- The moving carriage of a pen plotter: it joins a rail block to everything that holds and lifts the pen.
- Datum: centre of the block's top face; x right, y back, z up.
- Block: M3 threads on a 20 x 20 square.
- Pen rail: 7 wide, upright on a face at y = -55, x = -16, from z = -94 to -9, with M2 screws.
- Lift motor: behind that face, axis at x = 15, z = -64; pilot 22, M3 on a 26 square.
- Belt clamp: behind the face, M3 at x = -4 and 24, z = -28. Belt pull is 100 N at peak.
- Spring seat: in front, M3 at x = 9 and 17, z = -9.5.
- Home switch: its lever is wiped at y = 38 by the left rear corner, x = -20.
- A ribbon cable arrives from the left under the top leaf, at y = 23, in a flat clip with an M3 screw at x = 20, y = 33. It turns up round the right edge, crosses the top and goes down to the motor.
- Pen force 1.5 N at y = -75. Nothing below z = -115.
- 300 a year.

Everything here is accelerated with each stroke, so mass comes first. In 3 mm aluminium 5052-H32 the plate weighs about 75 g; in steel it would be about 215 g. It is laser cut and bent once, at 4 mm inside radius because this alloy bends less tightly than mild steel.

The top leaf lies on the block and runs back to the switch, where its left corner is rounded 2 mm to wipe past the lever. A 14 mm hole takes the ribbon down through a grommet.

The front leaf hangs down and carries rail and spring seat in front, motor and clamp behind, all on one flat sheet, so they stay in line. Rail holes are tapped in a jig. An M3 screw beside the rail catches a falling slide after 9 mm, and so also keeps the block from running off. The M3 screw below the rail can't do that: its head, 5.5 mm wide and 3 mm high, fits into the block's channel for the 7 x 4.8 mm rail, and the block runs over it. That screw and its hole should be left out.

The 1.5 N pen force bends the top leaf by less than 0.05 mm at the pen.

The part in CadQuery (millimetres):

```python
"""Carriage plate. Hangs from the MGN12H block; carries the NEMA 14 lift motor and the pen's rail.

x from the block's middle, y from the machine's front, z from the table: the brief's datum lies at (0, 110, 213).
"""

import math

import cadquery as cq


def pattern(centre, across, along=None):
    """The four corners of a hole pattern."""
    return [(centre[0] + i * across / 2, centre[1] + j * (along or across) / 2) for i in (-1, 1) for j in (-1, 1)]


PLATE = 3
CLEAR = {2: 2.4, 3: 3.4, 4: 4.5, 5: 5.5}
BEAM_Y, BEAM_TOP = 110, 200  # X beam
NEMA14_HOLES = 26
SMALL_PILOT = 22
BLOCK12_H = 13
BLOCK12_HOLES = 20
CARRIAGE_Y, CARRIAGE_BEND_R = 55, 4
CARRIAGE_BACK, CARRIAGE_TOP = CARRIAGE_Y + PLATE, BEAM_TOP + BLOCK12_H
CARRIAGE_LEFT, CARRIAGE_RIGHT, CARRIAGE_END, CARRIAGE_CORNER = -20, 30, 148, 2
LIFT_MOTOR = (15, 149)
ANCHOR_SCREWS = [(x, 185) for x in (-4, 24)]
RIBBON_HOLE = (-8, 86)
CARRIAGE_CLIP = (20, 143)
RAIL7_X = -16
RAIL7_Z = 119
RAIL7_HOLES = [5 + k * 15 for k in range(6)]
RAIL7_SCREWS = [(RAIL7_X, RAIL7_Z + RAIL7_HOLES[k]) for k in (0, 1, 4, 5)]
BLOCK7_L = 30.8
BLOCK7_Z = 163.5
KEEPER = (RAIL7_X, RAIL7_Z - 4)  # screw below the rail; the block's channel passes over its head
SLIDE_FALL, KEEPER_HEAD_D = 9, 5.5
SLIDE_STOP = (RAIL7_X + 7, BLOCK7_Z - BLOCK7_L / 2 - SLIDE_FALL - KEEPER_HEAD_D / 2)  # screw whose head stops the block when no pen is in
SLIDE_TOP = 199
SPRING_BLOCK = (-9, 21, 39.5, SLIDE_TOP + 0.5, 8)  # x from, x to, front y, bottom z, height
SPRING_BLOCK_SCREWS = [(x, SPRING_BLOCK[3] + SPRING_BLOCK[4] / 2) for x in (9, 17)]
GROMMET_HOLE = 14

left, right, knee, (mx, mz) = CARRIAGE_LEFT, CARRIAGE_RIGHT, CARRIAGE_TOP - CARRIAGE_BEND_R, LIFT_MOTOR
ear, low, high, edge = 37, 166, 171, mx + 19

# upright plate
upright = (
    cq.Workplane("XZ", origin=(0, CARRIAGE_BACK, 0))
    .polyline([(left, 109), (24, 109), (24, 131), (edge, 131), (edge, low), (ear, low), (ear, high), (right, high), (right, knee),
               (left, knee), (left, high), (-ear, high), (-ear, low), (left, low)])
    .close()
    .extrude(PLATE)
    .edges("|Y and <Z").fillet(2)
    .edges("|Y").edges(cq.selectors.NearestToPointSelector((edge, CARRIAGE_Y + PLATE / 2, 131))).fillet(1)
    .pushPoints([LIFT_MOTOR]).circle((SMALL_PILOT + 0.6) / 2).cutBlind(PLATE)
    .pushPoints([(mx - 11, mz - 2)]).circle(8 / 2).cutBlind(PLATE)
    .pushPoints(pattern(LIFT_MOTOR, NEMA14_HOLES) + ANCHOR_SCREWS + SPRING_BLOCK_SCREWS).circle(CLEAR[3] / 2).cutBlind(PLATE)
    .pushPoints(RAIL7_SCREWS).circle(2 / 2).cutBlind(PLATE)
    .pushPoints([KEEPER, SLIDE_STOP]).circle(3 / 2).cutBlind(PLATE)
)

# bend
bend_y, outer_r = CARRIAGE_BACK + CARRIAGE_BEND_R, CARRIAGE_BEND_R + PLATE
diagonal = math.sqrt(0.5)
bend = (
    cq.Workplane("YZ", origin=(left, 0, 0))
    .moveTo(CARRIAGE_BACK, knee)
    .threePointArc((bend_y - CARRIAGE_BEND_R * diagonal, knee + CARRIAGE_BEND_R * diagonal), (bend_y, CARRIAGE_TOP))
    .lineTo(bend_y, CARRIAGE_TOP + PLATE)
    .threePointArc((bend_y - outer_r * diagonal, knee + outer_r * diagonal), (CARRIAGE_Y, knee))
    .close()
    .extrude(right - left)
)

# top plate, on the block
top = (
    cq.Workplane("XY", origin=(0, 0, CARRIAGE_TOP))
    .moveTo((left + right) / 2, (bend_y + CARRIAGE_END) / 2)
    .rect(right - left, CARRIAGE_END - bend_y)
    .extrude(PLATE)
    .edges("|Z and >Y and >X").fillet(3)
    .edges("|Z and >Y and <X").fillet(CARRIAGE_CORNER)
    .pushPoints(pattern((0, BEAM_Y), BLOCK12_HOLES)).circle(CLEAR[3] / 2).cutBlind(PLATE)
    .pushPoints([RIBBON_HOLE]).circle(GROMMET_HOLE / 2).cutBlind(PLATE)
    .pushPoints([CARRIAGE_CLIP]).circle(3 / 2).cutBlind(PLATE)
)

result = upright.union(bend).union(top)
```
